- Purpose: hold a ball screw's bearings in their housing, seal them off from the leg's tube, and centre that tube.
- Heights run from the housing's end face.
- Housing: bore Ø47, with four M5 threads on Ø57. The bearings' outer rings, with their shim, end 4 mm below the face.
- Tube: bore Ø70, stands on the same face.
- Screw: Ø25, turning, passes through the middle. A 25 × 40 × 7 lip seal is to run on it.
- A rubber buffer, Ø56 outside and Ø34 inside, rests on top at height 10 mm.
- When the leg hits its stop, the buffer presses down with 14 kN.
- Greased surroundings, no water.
- Quantity: 60 a year.

Three round fits must share one axis: the housing's bore, the tube's bore and the seal. Turning from a C45 slug gives that.

A spigot of Ø46.95 reaches 4 mm into the housing and presses on the outer rings alone, as its own bore is 41 mm. The flange above is Ø69.95, so it centres the tube with 0.05 mm of play.

The seal goes in from below into a Ø40 seat 7.5 mm deep. That leaves a 2.5 mm lip on top, with a 27 mm bore that clears the screw by 1 mm all round.

The buffer reaches 3 mm inward over that lip, which takes about 3,100 N of the 14 kN: 3,100 / (π × 40 × 2.5) = 10 MPa in shear. The rest bears on the solid flange and the spigot. The four M5 heads are sunk 5.5 mm, half a millimetre below the face, so the buffer lies flat.

CAD program (OpenSCAD, mm):

```openscad
// Bearing retainer. Clamps the outer rings, carries the screw's seal and centres the tube. The housing's end face lies at z = 423 (TUBE_Z).

$fn = 96;
eps = 0.01;

M5_CLEAR = 5.5;
M5_BORE = 9.5;
EDGE = 0.6;  // lead-in on turned edges
PILOT = 0.05;  // play of a centring spigot
SHIM_T = 1;  // picked at assembly so that the retainer nips the bearings
NECK_TOP = 390;
NECK_LIP_D = 41;
THRUST_OD = 47;  // 7204
THRUST_B = 14;
THRUST_TOP = NECK_TOP + 2 * THRUST_B;
TUBE_BORE = 70;
TUBE_Z = 423;
TUBE_PILOT = TUBE_BORE - PILOT;
RETAINER_TOP = 433;
RETAINER_BORE = 27;
RETAINER_CIRCLE = 57;
SCREW_SEAL_OD = 40;  // shuts the tube off from the thrust bearings
SCREW_SEAL_TOP = 430.5;

// Places on a bolt circle.
module ring_of(circle, count, start = 0) {
    for (k = [0 : count - 1])
        rotate([0, 0, start + 360 * k / count])
            translate([circle / 2, 0, 0])
                children();
}

// Drills down from z = 0.
module drilled(d, depth) {
    translate([0, 0, -depth])
        cylinder(d = d, h = depth + eps);
}

module counterbored(clear, bore, depth, sunk) {
    drilled(clear, depth + eps);
    drilled(bore, sunk);
}

RETAINER_Z = THRUST_TOP + SHIM_T;
THRUST_PILOT = THRUST_OD - PILOT;

// Points (radius, z) of the turned section.
RETAINER_SECTION = [
    [NECK_LIP_D / 2, RETAINER_Z],
    [THRUST_PILOT / 2 - EDGE, RETAINER_Z],
    [THRUST_PILOT / 2, RETAINER_Z + EDGE],
    [THRUST_PILOT / 2, TUBE_Z],
    [TUBE_PILOT / 2, TUBE_Z],
    [TUBE_PILOT / 2, RETAINER_TOP - EDGE],
    [TUBE_PILOT / 2 - EDGE, RETAINER_TOP],
    [RETAINER_BORE / 2, RETAINER_TOP],
    [RETAINER_BORE / 2, SCREW_SEAL_TOP],
    [SCREW_SEAL_OD / 2, SCREW_SEAL_TOP],
    [SCREW_SEAL_OD / 2, TUBE_Z],
    [NECK_LIP_D / 2, TUBE_Z - 1.5],
];

module retainer() {
    difference() {
        rotate_extrude()
            polygon(RETAINER_SECTION);
        translate([0, 0, RETAINER_TOP])
            ring_of(RETAINER_CIRCLE, 4)
                counterbored(M5_CLEAR, M5_BORE, RETAINER_TOP - TUBE_Z, 5.5);
    }
}

retainer();
```
